Between the right side of a pipe crawler's hull and its track, this part carries the track's wheels and one drive; 50 a year. In mm back from the front wall and up from the floor, it takes M4 hull screws at 56/34, 84/53, 106/36 and 151/53, M3 screws into wheel pins and spacers at 43.8/19, 85/19, 126/19, 66/62 and 126/70, a 4 mm idler pivot at 29/55.5, 4 mm cross rods at -8/61.5 (which must slide out forward) and 213.5/75.5, and at 180/52.9 a 30 mm drive body with four M3 screws on a 40 mm circle, which pass 1.0 N m. The links run 4 mm from the hull's seat, beads 10 mm high pass below, and a lid screw's lug 12 mm wide stands out at 108, from 50.5 up.

The idler, rollers and rods on this side are located by one flat piece, so I laser-cut it from 3 mm aluminium and anodise it. That leaves 1 mm to the links.

Heads can't stand out toward the hull, so the five wheel-frame holes are countersunk on that face. The sinks are 1.7 mm deep, which leaves 1.3 mm of plain hole. The four drive holes are tapped M3. In 3 mm they have six turns, and each screw takes 1000 / (4 x 20) = 12.5 N at peak torque.

The drive opening is 31.5 mm, so the drive body is centred by the hull and not by the plate. The hull screws get 4.8 mm holes for the same scatter.

The front rod lies in a 4.3 mm slot that is open forward. A notch in the top edge clears the lid's lug by at least 1.5 mm. The lower edge stands 12 mm above the floor, clear of a 10 mm bead. Three windows save mass.

CAD program (build123d, mm):

```python
"""Right inner plate. x runs back from the hull's front wall and y up from the floor; the countersunk face, z = 0, lies on the hull."""

import cmath
import math
from build123d import *

SIDES = (-1, 1)
CLEAR = {2: 2.4, 2.5: 2.9, 3: 3.4, 4: 4.5, 5: 5.5}
SINK_D = 6.8  # countersink for ISO 10642 M3
SEAM_Z = 60.5
LUG_W = 12
LUG_H = 10
SIDE_LUG = (87.5, 108)
PITCH, LINKS = 13.5, 40
KNUCKLE_R = 2.5
PAD_T = 3
TREAD = KNUCKLE_R + PAD_T
TEETH = 22
PITCH_R = PITCH / 2 / math.sin(math.pi / TEETH)
DRIVE = (180, PITCH_R + TREAD)
IDLER_D = 43
IDLER_Z = 51
IDLER_THROW = 4.5
ROLLER_D = 22
RAMP_FOOT_Y = 38
ROLLER_YS = (85, 126)  # behind the one at the foot of the ramp
INNER_T = 3
SPACERS = [(66, 62), (126, 70)]
FRAME_SCREWS = [(56, 34), (84, 53), (106, 36), (151, 53)]  # a key reaches them through the outer plate and the sprocket
FRAME_CLEAR = 4.8
PIVOT_HOLE = 4.2
CARRIER_D = 30
FLANGE_PCD = 40
CARRIER_CLEAR = 1.5
ROD_D = 4
ROD_PLAY = 0.3
FRONT_ROD, REAR_ROD = (-8, 61.5), (213.5, 75.5)


def ring_of(count, diameter, start=45):
    return [(diameter / 2 * math.cos(a), diameter / 2 * math.sin(a)) for a in (math.radians(start + 360 * k / count) for k in range(count))]


def pin_radius(wheel_d):
    """Radius of the hinge pins on a plain wheel."""
    return math.hypot(wheel_d / 2 + KNUCKLE_R, PITCH / 2)


def lay_pins(idler_y):
    """LINKS + 1 pins a pitch apart: from the foot of the ramp along the floor, round the sprocket and the idler, and down the ramp."""
    wheels = [(complex(RAMP_FOOT_Y, TREAD), 0), (complex(*DRIVE), PITCH_R), (complex(idler_y, IDLER_Z), pin_radius(IDLER_D))] * 2
    line, angle = [], 0
    for (a, ra), (b, rb) in zip(wheels, wheels[1:]):
        leave = cmath.phase(b - a) - math.acos((ra - rb) / abs(b - a))
        wrap = (leave - angle) % math.tau
        line += [a + cmath.rect(ra, angle + wrap * k / 180) for k in range(181 if ra else 1)]
        angle = leave
    pins, k = [line[0]], 0
    for _ in range(LINKS):
        while abs(line[k + 1] - pins[-1]) < PITCH:
            k += 1
        way = (line[k + 1] - line[k]) / abs(line[k + 1] - line[k])
        off = (line[k] - pins[-1]) / way
        pins.append(line[k] + way * (math.sqrt(PITCH ** 2 - off.imag ** 2) - off.real))
    return [(p.real, p.imag) for p in pins]


def taut_idler(forward=20, back=40):
    """Where the eccentric brings the idler when the loop is taut."""
    for _ in range(20):
        middle = (forward + back) / 2
        forward, back = (forward, middle) if lay_pins(middle)[-1][0] > RAMP_FOOT_Y else (middle, back)
    return round(middle, 2)


IDLER = (taut_idler(), IDLER_Z)
PINS = lay_pins(IDLER[0])[:-1]
LINK_ANGLES = [math.degrees(math.atan2(b[1] - a[1], b[0] - a[0])) for a, b in zip(PINS, PINS[1:] + PINS[:1])]
ROLLER_RIDE = KNUCKLE_R + ROLLER_D / 2
ROLLERS = [(y, TREAD + ROLLER_RIDE) for y in (round(RAMP_FOOT_Y + ROLLER_RIDE * math.tan(math.radians(-LINK_ANGLES[-1] / 2)), 1), *ROLLER_YS)]
IDLER_PIVOT, IDLER_LOCK = [(IDLER[0], IDLER_Z - s * IDLER_THROW) for s in SIDES]
FRAME_HOLES = [*SPACERS, *ROLLERS]
FLANGE_HOLES = [(DRIVE[0] + u, DRIVE[1] + v) for u, v in ring_of(4, FLANGE_PCD)]


def rounded_polygon(points, radius):
    with BuildSketch() as s:
        Polygon(*points, align=None)
        fillet(s.vertices(), radius)
    return s.sketch


def at(origin, z_dir=(0, 0, 1), x_dir=None):
    return Plane(origin, x_dir or ((0, 1, 0) if abs(z_dir[0]) == 1 else (1, 0, 0)), z_dir).location


LUG_NOTCH = (SIDE_LUG[1] - LUG_W / 2 - 2, SIDE_LUG[1] + LUG_W / 2 + 2, SEAM_Z - LUG_H - 2)
INNER_OUTLINE = [(-13.5, 55), (3, 55), (9, 42), (38, 12), (134, 12), (198, 28), (218.5, 52), (218.5, 79.7), (208.5, 79.7), (208.5, 68.5), (201, 68.5), (195, 77),
                 (LUG_NOTCH[1], 77), LUG_NOTCH[1:], LUG_NOTCH[::2], (LUG_NOTCH[0], 68), (-13.5, 68)]
INNER_WINDOWS = [[(65, 27), (96, 27), (96, 44), (65, 44)], [(123, 29), (141, 29), (141, 60), (123, 60)], [(38, 43), (58, 43), (58, 58), (38, 58)]]

with BuildPart() as plate:
    with BuildSketch():
        add(rounded_polygon(INNER_OUTLINE, 3))
        for window in INNER_WINDOWS:
            add(rounded_polygon(window, 6), mode=Mode.SUBTRACT)
        with Locations((INNER_OUTLINE[0][0], FRONT_ROD[1])):  # open to the front: rod and rails slide out to free the lid
            SlotCenterToCenter(2 * (FRONT_ROD[0] - INNER_OUTLINE[0][0]), ROD_D + ROD_PLAY, mode=Mode.SUBTRACT)
        for places, d in (([DRIVE], CARRIER_D + CARRIER_CLEAR), (FRAME_SCREWS, FRAME_CLEAR), ([REAR_ROD], ROD_D + ROD_PLAY), ([IDLER_PIVOT], PIVOT_HOLE), (FLANGE_HOLES, 3)):  # M3
            with Locations(*places):
                Circle(d / 2, mode=Mode.SUBTRACT)
    extrude(amount=INNER_T)
    with Locations(*[at((*p, 0), (0, 0, -1)) for p in FRAME_HOLES]):
        CounterSinkHole(CLEAR[3] / 2, SINK_D / 2, INNER_T, 90)

result = plate.part
```
